Behind the wearer's calf, a hard nylon cuff of a powered ankle brace needs a lining that keeps a leg about 113 mm wide snug and unchafed while it walks and sweats. The cuff's inside is a half cylinder of 60.5 mm radius with straight sides running forward from it; measured up from the ankle axis, that radius holds from 230 mm to the rim at about 312, and the wall narrows below. Between about 190 and 304 mm, each straight side has a pocket in which a wing of the shin plate slides, flush with the cuff's inside, when the strap is tightened or let out; the pocket runs back 10.5 mm past the line where the curve begins. The main push of the brace goes to the shin, so only light pressure falls here, and 12 pieces are needed a year.

The gap between cuff and calf is (121 − 113) / 2 = 4 mm a side, so I cut the pad from 4 mm EVA foam. It is soft against skin and closed enough to be wiped.

A flat strip only wraps a cylinder without wrinkles, so the pad has to stay within the 82 mm of height where the cuff's radius is constant. A width of 66 mm does that and leaves some bare wall at the rim. Along the cuff it covers the whole half circle, and runs on for 5 mm along each straight side so that its ends don't sit where the curve begins. That makes a strip about 194 mm long, measured at mid-thickness. It is bent warm to an inner radius of 56.5 mm and glued in.

As drawn, though, the pad is too long. Each end lies over a wing's pocket, by 5 mm of straight side and about 10.6 mm of curve. Glued there, it would lock the shin plate; left loose, the foam can be pressed into the empty pocket by the leg, and the wing then runs against its end when the plate is pushed in. So 18 mm must come off each end before the pad is glued, which leaves a strip about 158 mm long that ends behind the pockets. In front of it the leg stands 4 mm clear of the bare sides.

The model, in build123d:

```python
"""Calf pad, in its bent shape. The cuff's height runs along y; y = 0 is the pad's middle, which sits 265 mm above the ankle axis."""

import math
from build123d import *

SHANK_WALL = 4.5
CUFF_R = 65
PAD_T = 4
CALF_PAD_W = 66
STRAP_T = 2
RIVET_D = 3


def rolled(radius, angle, skew, thick, share=1):
    """The move along a strip's middle through that share of a roll."""
    mid = math.copysign(radius + thick / 2, angle)
    drift = -math.radians(angle) * mid * math.tan(math.radians(skew))
    return Rot(0, 0, skew) * Pos(0, drift * share, mid) * Rot(0, -angle * share, 0) * Pos(0, 0, -mid) * Rot(0, 0, -skew)


def runs(steps, thick=STRAP_T):
    """The frames in the middle of a strip at the start of each straight run; the strip starts along +x with its underside on z = 0."""
    frames = [Pos(0, 0, thick / 2)]
    for run, radius, angle, *skew in steps[:-1]:
        frames.append(frames[-1] * Pos(run, 0, 0) * rolled(radius, angle, sum(skew), thick))
    return frames


CALF_PAD = [(5, CUFF_R - SHANK_WALL - PAD_T, 180), (5,)]
steps = CALF_PAD
width = CALF_PAD_W
thick = PAD_T
holes = ()

section = lambda frame, skew: frame * Rot(0, 0, skew) * (Plane.YZ * Face.make_rect(width / math.cos(math.radians(skew)), thick))
frames, before = runs(steps, thick), 0
with BuildPart() as band:
    for frame, (run, *roll) in zip(frames, steps):
        skew, end = sum(roll[2:]), frame * Pos(run, 0, 0)
        if skew or before:
            loft([section(frame, before), section(end, skew)], ruled=True)
        else:
            extrude(section(frame, 0), amount=run, dir=Plane(frame).x_dir)
        if skew:
            loft([section(end * rolled(*roll, thick, k / 10), skew) for k in range(11)])
        elif roll:
            way = math.copysign(1, roll[1])
            revolve(section(end, 0), Axis((0, 0, way * (roll[0] + thick / 2)), (0, -way, 0)).located(end), abs(roll[1]))
        before = skew
    for run, along, across in holes:
        with Locations(frames[run] * Pos(along, across, 0)):
            Cylinder(RIVET_D / 2 + 0.05, thick + 0.1, mode=Mode.SUBTRACT)

result = band.part
```
